An inflatable silicone finger (45 Shore A) has a slot in its end wall that has to be closed for good after the inside is washed out. Please design the closure.

Take the centre of the end face as datum. The face is flat, 16 mm wide and 15.5 mm high, with its edges rounded to 0.6 mm. The slot is centred on it, 7 mm wide and 4 mm high with round ends, and the wall is 2 mm thick. We can mould a recess 0.5 mm deep to your outline, with 0.2 mm extra all round.

Inside pressure reaches 1 bar, and the wall flexes with each of some 2,000 fillings. The end may touch whatever the finger holds, so nothing hard, please. Quantity: 100 a year.

Anything stiffer than the wall would peel at its edge as the wall flexes, so the closure is silicone too, bonded with silicone adhesive. A flat pad needs no mould: a laser cuts it from 1.5 mm sheet.

At 1 bar the air pushes through the slot's 25 mm² with only 2.5 N. Peeling matters more than strength, so I make the bonded land wide. A 13 mm square leaves 3 mm beside the slot and 4.5 mm above and below it, about 134 mm² in all. With the adhesive gap, the recess still leaves just over 1 mm to the top and bottom of the end face.

The corners are rounded to 3.5 mm, because a sharp corner is where a bonded pad starts to lift. In the recess the pad locates itself and stands 1 mm proud.

The model, in OpenSCAD:

```openscad
// Tip plug. Its bonded face is on z = 0, the floor of the recess, 0.5 mm inside the end face; z points out of the finger.

$fn = 96;

PAD = 13;
PAD_R = 3.5;
PAD_THICK = 1.5;

linear_extrude(PAD_THICK)
    offset(r = PAD_R)
        square(PAD - 2 * PAD_R, center = true);
```
